Three upright pressure vessels in an electrolyser test station need a bottom closure: one collects water out of hydrogen, one holds a drying bed and one an ion-exchange bed. It closes for good the bevelled end of a 316L pipe 114.3 mm outside with a 3 mm wall, and has on the pipe's axis one G1/4 female port, open to the vessel, for a fitting whose thread is 12 mm long; in two of the vessels a sintered disc 106 across and 3 thick lies flat on its inner face. Inside are pure water or wet gas at 40 bar and up to 95 °C, and 120 are needed a year.

The pressure pushes on a 108.3 mm bore with 4 x 9212 = 37 kN, and nothing may rust into pure water. I turn the head from 316L bar, like the pipe, weld it on and passivate it.

A flat disc 20 thick lets the port be tapped straight through it, with more than the 12 mm of thread that the fitting needs. Bending in a plain disc is 1.24 x 4 x (54.15/20)² = 36 MPa. The hole in the middle about doubles that to 73, still below the 115 MPa I allow for 316L. At 12 thick it would be about 200.

A spigot 107.7 across and 3 long centres the head in the pipe with 0.6 of play and backs the root of the weld. Its flat end, wider than 106, carries the sintered disc. The outer rim has a 2 mm chamfer.

The model, in build123d:

```python
"""Medium drain head, drawn upside down: z = 0 is the seam with the pipe, and the spigot points to -z, which is up in the vessel."""

from math import cos, radians, sin
from build123d import *

X = Vector(1, 0, 0)
Z = Vector(0, 0, 1)
ORIGIN = Vector(0, 0, 0)


def polar(radius, angle):
    return Vector(radius * cos(radians(angle)), radius * sin(radians(angle)))


G14, G34, G112 = 13.16, 26.44, 47.8  # ISO 228 G1/4, G3/4 and G1 1/2
STUD = {G14: 12, G34: 16, G112: 20}  # length of the male threads
TAP_DRILL, PORT_CORE_DEPTH = {G14: 11.8, G34: 24.65, G112: 45}, 16.5
GAS = 10
LARGE, MEDIUM, SMALL = (168, 4), (114.3, 3), (88.9, 3)  # shell pipes
HEAD_T = 20
SPIGOT = 3
HEAD_CHAMFER, SPIGOT_PLAY = 2, 0.6
HEADS = {  # pipe, thread in the middle, radius and angles of the G1/4 ports round it; at 45 they leave 68 for a spanner on a G3/4 fitting
    "Large top head": (LARGE, G34, 55, (0, 72, 144, 216, 288)),
    "Large bottom head": (LARGE, G34, 55, (0, 180)),
    "Medium top head": (MEDIUM, G34, 45, (0, 180, 270)),
    "Medium bottom head": (MEDIUM, G34, 45, (90, 270)),
    "Medium drain head": (MEDIUM, G14, 0, ()),
    "Heater head": (MEDIUM, G112, 0, ()),
    "Small top head": (SMALL, None, 24, (30, 150, 270)),
    "Oxygen pot head": (SMALL, None, 28, (45, 135, 225, 315)),
    "Small bottom head": (SMALL, G14, 0, ()),
}
PASSAGE = GAS + 0.1


def plane_at(origin, way=Z, x=None):
    """The plane at origin that faces that way; on an upright one, y is up."""
    if x is None:
        x = X if abs(way.Z) > 0.99 else Z.cross(way)
    return Plane(Vector(origin), x_dir=x, z_dir=way)


def at(origin, way=Z, x=None):
    return Location(plane_at(origin, way, x))


def boss(points, way, d, length, mode=Mode.ADD):
    with Locations(*(at(point, way) for point in points)):
        Cylinder(d / 2, length, align=(Align.CENTER, Align.CENTER, Align.MIN), mode=mode)


def drill(points, way, d, depth):
    boss(points, way, d, depth, Mode.SUBTRACT)


def tap_ports(points, way, thread, bore=0, depth=0):
    """ISO 228 ports, entered along way, and the passage behind them."""
    drill(points, way, thread, STUD[thread] + 2)
    if bore:
        drill(points, way, bore, depth)


name = "Medium drain head"

(d, wall), middle, radius, angles = HEADS[name]
with BuildPart() as disc:
    boss([ORIGIN], Z, d, HEAD_T)
    chamfer(disc.edges().sort_by(Axis.Z)[-1], HEAD_CHAMFER)
    boss([ORIGIN], -Z, d - 2 * wall - SPIGOT_PLAY, SPIGOT)
    if middle:
        drill([Z * HEAD_T], -Z, middle, HEAD_T + SPIGOT)
    if angles:
        ports = [polar(radius, angle) + Z * HEAD_T for angle in angles]
        tap_ports(ports, -Z, G14, PASSAGE, HEAD_T + SPIGOT)
        drill(ports, -Z, TAP_DRILL[G14], PORT_CORE_DEPTH)

result = disc.part
```
